A sheet-steel door on a switchgear box is hinged at its top and lifted by hand. A stay then props it. This part stiffens the door from inside and carries the stay's upper pivot.

Sizes are in mm with the door shut: "down" from the hinge axis, "out" from the frame's face.

- The door's inner face is 20.5 out. Its folded flanges lie at 10.5 and 459.5 down, with inside bends of radius 2.5.
- A rubber seal on the flanges reaches 2.75 inward and lies up to 9.5 out.
- The stay turns on an M6 shoulder screw at 112 down and 2 behind the frame's face. It slides in a plane 10 from the door jamb, and the part lies between the two.
- The frame is open from 25 to 426 down.
- The lifted 7 kg door pushes on the stay with about 145 N (69 N × 230/110).
- Damp outdoor air; 800 a year.

The pivot lies behind the frame's face while the door is in front of it, so the part has to reach through the opening. A flat rib, welded on edge to the door, does this and stiffens the sheet as well. It is laser cut from 6 mm S235, tapped, and painted with the door.

Most of the rib is 14.5 mm high and stays 6 mm in front of the frame. Only round the pivot does a lobe reach 14 mm behind the frame's face, well inside the opening. The M6 thread is cut straight into the plate, so no nut is needed in the narrow space. With 6 mm of thickness, the rib clears the jamb by 4 mm.

The upper end butts against the door's flange. A 3 mm bevel there clears the inside bend, and the sloping edge below it passes the rubber seal. The lower end stops at 420 mm from the hinge, far from the other seal.

The 145 N from the stay is a light load for this section.

CAD program (CadQuery, mm):

```python
"""Box door rib."""

import cadquery as cq

DOOR_T = 1.5
DOOR_FACE = 22
HINGE_OUT = 9
STAY_EYE = (112, -2)
DOOR_RIB_EDGE = 6
DOOR_RIB_T = 6
BOX_STAY_RIB = 420

start, end, edge, back, (u, v) = HINGE_OUT + DOOR_T, BOX_STAY_RIB, DOOR_RIB_EDGE, DOOR_FACE - DOOR_T, STAY_EYE

# (u, v), or (u, v, radius) where the corner is rounded
points = [
    (start + 3, back),
    (start, back - 3),
    (start, edge + 5),
    (start + 12, edge, 5),
    (u - 24, edge, 5),
    (u - 10, v - 12, 8),
    (u + 10, v - 12, 8),
    (u + 60, edge, 20),
    (end, edge, 3),
    (end, back),
]

piece = (
    cq.Workplane("XY")
    .polyline([point[:2] for point in points])
    .close()
    .moveTo(u, v)
    .circle(6 / 2)
    .extrude(-DOOR_RIB_T)
)

for x, y, radius in [point for point in points if len(point) == 3]:
    corner = cq.selectors.NearestToPointSelector((x, y, -DOOR_RIB_T / 2))
    piece = piece.edges(corner).fillet(radius)

result = piece
```
